This wall parts a truck's standing place from its battery bay. Positions are across from the truck's middle (right is minus) and up from the floor. It closes the opening between two pillars at ±350, from the sills at 130 to a roof plate at 1,075. On the picker's side a knee panel takes M6 screws at ±295, heights 240 and 560, and at ±250, height 980. A locking plunger with a 20 mm bolt passes through at -270, 640, with M6 screws 28 above and below; an M12 x 1 probe sits at -270, 585. On the bay side a full-width guide at height 490 passes on the 352 kg battery's push, 1.1 kN at full acceleration. One per truck, 1,200 a year.

Every fixing comes from one side, and once the battery is in, nobody can hold a nut behind. So the wall itself must be thick enough to tap. Plate of 8 mm gives an M6 screw 1.3 diameters of thread, and the fine-threaded probe eight turns.

Strength follows easily: 1.1 kN spread over the 700 span bends it by 96 Nm, and a strip only 200 high would see 45 MPa.

S355 plate is laser-cut to 700 x 945 with all its holes in the same run, then tapped. The bolt's hole is 22, so the plunger keeps 1 mm all round after welding. The plate stays flat and butts against the pillars, which it also braces.

The part in FreeCAD (millimetres):

```python
"""Battery wall, lying flat: x runs across the truck, y up from the floor, z from the picker's face toward the bay."""

import FreeCAD as App
import Part
from FreeCAD import Vector

SIDES = (-1, 1)
HALF = 400
STEP = 130
PILLAR = 50
BATTERY_WALL_T = 8
CONSOLE_Z = 1075
GATE_TONGUE = (-245, 573, 668)
KNEE_SCREWS = [(s * y, z) for s in SIDES for y, z in ((295, 240), (295, 560), (250, 980))]
LOCK_AT = (-270, 640)
LOCK_PITCH = 56
LOCK_BOLT = 20
GATE_PROBE_AT = (LOCK_AT[0], GATE_TONGUE[1] + 12)


def holes(d, points, z0, z1):
    return [Part.makeCylinder(d / 2, z1 - z0, Vector(x, y, z0)) for x, y in points]


part = Part.makeBox(2 * (HALF - PILLAR), CONSOLE_Z - STEP, BATTERY_WALL_T, Vector(PILLAR - HALF, STEP, 0))
cuts = holes(6, KNEE_SCREWS + [(LOCK_AT[0], LOCK_AT[1] + s * LOCK_PITCH / 2) for s in SIDES], 0, BATTERY_WALL_T)
cuts += holes(LOCK_BOLT + 2, [LOCK_AT], 0, BATTERY_WALL_T)
cuts += holes(12, [GATE_PROBE_AT], 0, BATTERY_WALL_T)

result = part.cut(cuts)
Part.show(result)
```
